This shaft joins a gear motor to a driven wheel of a concourse robot and carries the wheel's load, so that the gearhead carries none. Distances run outward from the gearhead's mounting face.

- Gearhead shaft: 12 mm, 19 mm long, with a 4 mm key from 6 to 18 mm. The gearhead's pilot stands 3 mm high.
- Two ball bearings, 15 × 32 × 9 mm, at 24 to 33 and 41 to 50 mm, with a loose spacer between their inner rings.
- Wheel hub: bore 15 mm, from 50 to 70 mm, with a 5 × 5 × 12 mm key centred at 59 mm. An M6 screw and a washer on the hub's outer face pull it inward.
- Room round the inner end: a 25 mm bore.
- Load: 640 N at 68 mm; torque 4 N m, 10 N m at peak.
- Wet floors; 40 a year.

The worst moment lies in the middle of the outer bearing: 640 × 22.5 = 14.4 N m. On 15 mm that is 43 MPa, easy for C45, which I turn from bar and blacken against damp.

The inner end grows to a 22 mm sleeve, 5 mm thick round the motor's shaft and clear of the 25 mm bore. It is bored 16 mm deep, and a 4.1 mm slot, open at the end, takes the motor's key. So coupling and axle are one piece.

In front of the sleeve a 19.5 mm shoulder stops the first bearing's inner ring. The bearing length is 0.01 mm over size for a press fit. Beyond it the shaft drops to 14.97 mm, so the hub slides on by hand.

The key seat is 3 mm deep. The axle ends 0.5 mm inside the hub's face, so the washer clamps hub, bearings and spacer against the shoulder and not the shaft's own end.

The part in build123d (millimetres):

```python
"""Axle. z = 0 is the sleeve's open end, 4 mm outward from the gearhead's mounting face, and z points outward to the wheel. Names that end in _X are distances from the robot's middle."""

from functools import cache
from build123d import *

TRACK = 358
OVER = 0.01
AXLE_D = 15
AXLE_BEARING_W = 9
AXLE_SPACER = 8
GEAR_X = TRACK / 2 - 68
GEAR_SHAFT = 12
FLANGE_T = 6
ARM_X = GEAR_X + FLANGE_T
ARM_T = 47
ARM_LIP = 3
HUB_X = ARM_X + ARM_T - ARM_LIP
HUB_T = 20
BEARING_X = HUB_X - 2 * AXLE_BEARING_W - AXLE_SPACER  # the inner one
COUPLING_D, COUPLING_L, COUPLING_DEEP, AXLE_THREAD, GEAR_KEY = 22, 20, 16, 14, (4.1, 13)  # GEAR_KEY: its slot's width, and how far in the centre of its round end lies
AXLE_X = BEARING_X - COUPLING_L
AXLE_L = HUB_X + HUB_T - 0.5 - AXLE_X
KEY_W = 5
KEY_L = 12
KEY_DEEP = 3
KEY_X = HUB_X + 9
CUT = Mode.SUBTRACT


def rod(places, d, z0, z1, mode=Mode.ADD):
    """A cylinder from z0 to z1 at each place, in the part being built."""
    with Locations(*places), Locations((0, 0, (z0 + z1) / 2)):
        Cylinder(d / 2, abs(z1 - z0), mode=mode)


def bore(places, d, z0, z1):
    rod(places, d, z0, z1, CUT)


def turned(*profile, mode=Mode.ADD):
    """An outline of radius and height revolved about z, in the part being built."""
    with BuildSketch(Plane.XZ) as half:
        with BuildLine():
            Polyline(*profile, close=True)
        make_face()
    revolve(half.sketch, Axis.Z, mode=mode)


ORIGIN = [Location()]


@cache
def make_axle():
    head, r, hub = COUPLING_D / 2, AXLE_D / 2, HUB_X - AXLE_X
    with BuildPart() as axle:
        turned((0, 0), (head - 0.5, 0), (head, 0.5), (head, COUPLING_L - 1), (9.75, COUPLING_L - 1), (9.75, COUPLING_L), (r + OVER / 2, COUPLING_L), (r + OVER / 2, hub), (r - 0.015, hub + 1), (r - 0.015, AXLE_L - 0.5), (r - 0.5, AXLE_L), (0, AXLE_L))
        bore(ORIGIN, GEAR_SHAFT, 0, COUPLING_DEEP)  # takes the gearhead's shaft
        bore(ORIGIN, 6, AXLE_L - AXLE_THREAD, AXLE_L)  # M6
        with BuildSketch(Plane.YZ):  # slot for the gearhead's key
            SlotCenterToCenter(2 * GEAR_KEY[1], GEAR_KEY[0], rotation=90)
        extrude(amount=head, mode=CUT)
        with BuildSketch(Plane.YZ.offset(r - KEY_DEEP)), Locations((0, KEY_X - AXLE_X)):
            SlotOverall(KEY_L, KEY_W, rotation=90)
        extrude(amount=4, mode=CUT)
    return axle.part


result = make_axle()
```
